If a wheel axle breaks, a trolley must stay on its beam. These catches hang over the beam's bottom flange, one at each corner of each bogie. Datum: the flange's top face and the beam's centre line.

- The flange's edge is 87.5 mm out. Stay 15 mm clear of the web's root, which ends 16.5 mm out.
- In normal running stay at least 5 mm above the flange.
- The catch mounts on a block's end face, 101.5 to 131.5 mm out and 27 to 72 mm up, with two M8 threads 116.5 mm out, 36.5 and 62.5 mm up.
- A carrying wheel turns 7.5 mm behind that face.
- A guide roller, 56 mm across, turns under the block, 116.5 mm out. It comes flush with that face, and its tread ends 21 mm up. Keep clear of it.
- Load when caught: 3.8 kN, once.
- 96 a year.

The catch does nothing until the day it must hold 3.8 kN, so it should be simple and strong edgewise. I cut it by laser from 8 mm S355. It lies flat on the block's end, outside the wheel, and reaches in to 40 mm from the centre line. That overlaps the flange by 47 mm, with 9 mm of air below.

At worst the flange bears at the tip, 71 mm from the screws: 0.27 kN m. Across the two screw holes, where the plate is 51 mm high, it sees about 110 MPa. The two screws are the weak link. Their 26 mm spacing turns the same load into some 10 kN of shear each. I accept that for a single catch, after which lug and screws are replaced.

CAD program (build123d, mm):

```python
"""Drop lug. x runs out from the beam's centre line and y runs up; the flange's top face lies at y = 891."""

from build123d import *

SIDES = (-1, 1)
CLEAR = {3: 3.4, 4: 4.5, 6: 6.6, 8: 9, 10: 11, 12: 13, 16: 17.5}  # clearance holes for metric screws
BOGIE_X = 91.5
BOGIE_T = 10
GUIDE_BLOCK = (30, 45, 56)
BLOCK_Z = 918
GUIDE_X = BOGIE_X + BOGIE_T + GUIDE_BLOCK[0] / 2
LUG_SCREWS = 13
BLOCK_MID = BLOCK_Z + GUIDE_BLOCK[1] / 2
LUG_X, LUG_Z, LUG_T = 40, 900, 8  # anti-drop lugs reach over the flange


def rounded(points, radius):
    with BuildSketch() as outline:
        Polygon(*points, align=None)
        fillet(outline.vertices(), radius)
    return outline.sketch


outer, top = GUIDE_X + GUIDE_BLOCK[0] / 2, BLOCK_Z + GUIDE_BLOCK[1]
with BuildPart() as lug:
    with BuildSketch():
        add(rounded([(LUG_X, LUG_Z), (BOGIE_X - 8, LUG_Z), (BOGIE_X + 10, BLOCK_Z - 3), (outer, BLOCK_Z - 3), (outer, top + 3), (LUG_X, top + 3)], 5))
        with Locations([(GUIDE_X, BLOCK_MID + s * LUG_SCREWS) for s in SIDES]):
            Circle(CLEAR[8] / 2, mode=Mode.SUBTRACT)
    extrude(amount=LUG_T)

result = lug.part
```
